- Slides in a four-way hydraulic valve: joins supply to one work port and the other to tank, and blocks all at centre.
- Datum: mid-plane of a honed 16 mm bore; everything repeats on both sides. Supply chamber 0 to 3 mm, work groove 7.5 to 15.5, tank chamber 19 to 26, bore end at 31.
- At 31 a loose centring pad rests on the body: 20 mm across, 11 mm bore, 1.5 mm thick. A spring of 14.4 mm inside diameter stands on it.
- A 6 mm push pin waits at 41.3 and needs 0.3 mm of play.
- Stroke 3 mm each way, opening at least 80 mm² per edge.
- 315 bar, up to 120 L/min. The push is 160 N, of which the spring takes 42 N as the edges open; each edge's jet can pull the spool shut with 120 N.
- Leakage per closed edge at most 0.1 L/min at 30 mPa·s.
- 10,000 a year; each bore is gauged.

Two jets and the spring would need 282 N, and only 160 N is there, so the tank necks have to work. Each is a bucket: its wall falls at 70° to the axis, turns through a 3 mm radius at a root of 8.8 mm, and leaves at 35°, which sends the return jet along the axis. Cancelling that jet's pull alone would leave 120 + 42 = 162 N, still 2 N too much, so its recoil must also push the spool open. An estimated 30 N of push brings the need down to 132 N; that estimate has yet to be proved at 315 bar and 120 L/min.

The inner lands run from 6.5 to 16.5 mm: 1 mm of overlap at each edge, then 2 mm of opening. That is 100 mm² at the supply edges and about 90 at the tank edges, where the slanted wall narrows the gap. The end lands finish at 31, flush with the shoulders, so both pads hold the spool. Stubs of 10 mm pass through the pads and end at 41.

Leakage grows with the cube of the gap. The spool is therefore turned from 100Cr6, hardened to 60 HRC and ground 8 microns under its own bore. Three grooves, 0.5 wide and 0.4 deep, lie in each length that seals when shifted and even out the pressure round it.

The part in build123d (millimetres):

```python
"""Spool."""

from math import radians, tan
from build123d import *

BORE_D, BORE_LEAD, SHOULDER_X = 16, 0.5, 31
CHAMBER_PITCH = 11.5
METER_W = 8
LEAD_IN = 30  # degrees to the axis, on the outer rim of each end land
OVERLAP = 1
SPOOL_PLAY = 0.008  # on the diameter: each spool is ground to match its own honed bore
SPOOL_D, NECK_D, NECK_R, STUB_L, END_LAND = BORE_D - SPOOL_PLAY, 10, 1, 10, 5
BUCKET_IN, BUCKET_OUT, BUCKET_R = 70, 35, 3  # each tank neck turns the return jet along the axis, whose recoil offsets the flow force
LAND_W = METER_W + 2 * OVERLAP
LANDS = [(CHAMBER_PITCH - LAND_W / 2, CHAMBER_PITCH + LAND_W / 2), (SHOULDER_X - END_LAND, SHOULDER_X)]
BALANCE_W, BALANCE_DEEP = 0.5, 0.4
BALANCE_AT = sorted(CHAMBER_PITCH + s * (LAND_W / 2 - 1.3 - k) for s in (1, -1) for k in range(3))  # three in each sealing length
SPOOL_END = SHOULDER_X + STUB_L
EDGE = 0.5
DRAFT = 0.5
BOTTOM = (Align.CENTER, Align.CENTER, Align.MIN)
CUT = Mode.SUBTRACT


def rod(d, z0, z1, mode=Mode.ADD):
    """A cylinder on the z axis of the part being built."""
    with Locations((0, 0, z0)):
        Cylinder(d / 2, z1 - z0, align=BOTTOM, mode=mode)


def drafted(d, z0, z1, mode=Mode.ADD, draft=DRAFT):
    """The same, narrowing from z0 toward z1."""
    with Locations(Plane((0, 0, z0), z_dir=(0, 0, z1 - z0))):
        Cone(d / 2, d / 2 - abs(z1 - z0) * tan(radians(draft)), abs(z1 - z0), align=BOTTOM, mode=mode)


def rims(part, *places):
    """The round edges at each (diameter, z)."""
    return [e for e in part.edges().filter_by(GeomType.CIRCLE) for d, z in places
            if abs(e.radius - d / 2) < 1e-3 and (e.arc_center - Vector(0, 0, z)).length < 1e-3]


def bucket():
    """The section of a tank neck as (radius, z): metering edge, the corner that is rounded, and lip."""
    edge, lip = LANDS[0][1], LANDS[1][0]
    run_in, run_out = [1 / tan(radians(angle)) for angle in (BUCKET_IN, BUCKET_OUT)]
    depth = (lip - edge) / (run_in + run_out)
    return [(SPOOL_D / 2, edge), (SPOOL_D / 2 - depth, edge + depth * run_in), (SPOOL_D / 2, lip)]


with BuildPart() as part:
    rod(NECK_D, 0, SPOOL_END)
    rod(SPOOL_D, LANDS[0][0], SHOULDER_X - BORE_LEAD)
    drafted(SPOOL_D, SHOULDER_X - BORE_LEAD, SHOULDER_X, draft=LEAD_IN)
    fillet(rims(part, (NECK_D, LANDS[0][0])), NECK_R)
    fillet(rims(part, (NECK_D, SHOULDER_X)), EDGE)
    chamfer(rims(part, (NECK_D, SPOOL_END)), EDGE)
    with BuildSketch(Plane.XZ) as section:
        Polygon(*reversed(bucket()), align=None)
        fillet(section.vertices().sort_by(Axis.X)[0], BUCKET_R)
        with Locations(*[(SPOOL_D / 2, z) for z in BALANCE_AT]):
            Rectangle(2 * BALANCE_DEEP, BALANCE_W)
    revolve(axis=Axis.Z, mode=CUT)
    mirror(about=Plane.XY)

result = part.part
```
